Design the crossbar by which a plumber turns the upright shaft of a basin wrench. All distances are from the shaft's axis.

- The shaft is 12 mm thick and has a 6.2 mm cross hole, in which the bar slides and turns.
- A soft sleeve round the shaft, about 15 mm across, has 5.9 mm holes in line and grips the bar lightly.
- Torque: 15 N m from one hand, pushing at 80 mm, with no lasting bend. The bar must run on at least 10 mm past that point.
- At that setting the other end must stay within 20 mm of the axis, to pass a wall. The same holds with the sides swapped.
- The bar goes in when shaft and sleeve are already together, and must never come out afterwards.
- Damp surroundings and wet hands; 50,000 a year.

Bending decides this piece. 15 N m at 80 mm is 187.5 N, acting 75 mm from the mouth of the hole. In a 6 mm rod that gives 14,000 / 21.2 = 660 MPa, so I take toughened 42CrMo4, which yields at about 900 MPa. The hole allows no thicker rod.

The bar is 110 mm long. It has to pass the hole as a plain rod and then stay in, so both ends are pinched after assembly to 7.2 mm wide and 4.2 mm thick. That keeps the rod's section area, so the metal only changes shape. The middle is hardened and the ends are left soft enough to pinch.

Each pinch is 6 mm long with a 3 mm ramp, and the ramp stops in the hole. One end then reaches 95.5 mm from the axis and the other 14.5 mm. The finish is zinc, which is ductile enough to follow the pinching.

The part in FreeCAD (millimetres):

```python
"""T-bar, drawn along x about its own middle; at full slide the shaft's axis lies 40.5 mm from there."""

import FreeCAD as App
import Part
from FreeCAD import Vector

BAR_D = 6
BAR_L = 110
PINCH_W, PINCH_T, PINCH_L, PINCH_RAMP, BAR_CHAMFER = 7.2, 4.2, 6, 3, 0.4

end, pinch, r = BAR_L / 2, BAR_L / 2 - PINCH_L, PINCH_W / 2

# the flats that the pinching dies leave
flat = Part.Face(Part.makePolygon([
    Vector(pinch, PINCH_W, PINCH_T / 2),
    Vector(end, PINCH_W, PINCH_T / 2),
    Vector(end, PINCH_W, r),
    Vector(pinch - PINCH_RAMP, PINCH_W, r),
    Vector(pinch, PINCH_W, PINCH_T / 2),
])).extrude(Vector(0, -2 * PINCH_W, 0))

profile = Part.Face(Part.makePolygon([
    Vector(0, 0, 0),
    Vector(end, 0, 0),
    Vector(end, 0, r - BAR_CHAMFER),
    Vector(end - BAR_CHAMFER, 0, r),
    Vector(pinch, 0, r),
    Vector(pinch - PINCH_RAMP, 0, BAR_D / 2),
    Vector(0, 0, BAR_D / 2),
    Vector(0, 0, 0),
]))
half = profile.revolve(Vector(0, 0, 0), Vector(1, 0, 0), 360)
half = half.cut(flat).cut(flat.mirror(Vector(0, 0, 0), Vector(0, 0, 1)))
bar = half.fuse(half.mirror(Vector(0, 0, 0), Vector(1, 0, 0)))

result = bar
Part.show(result)
```
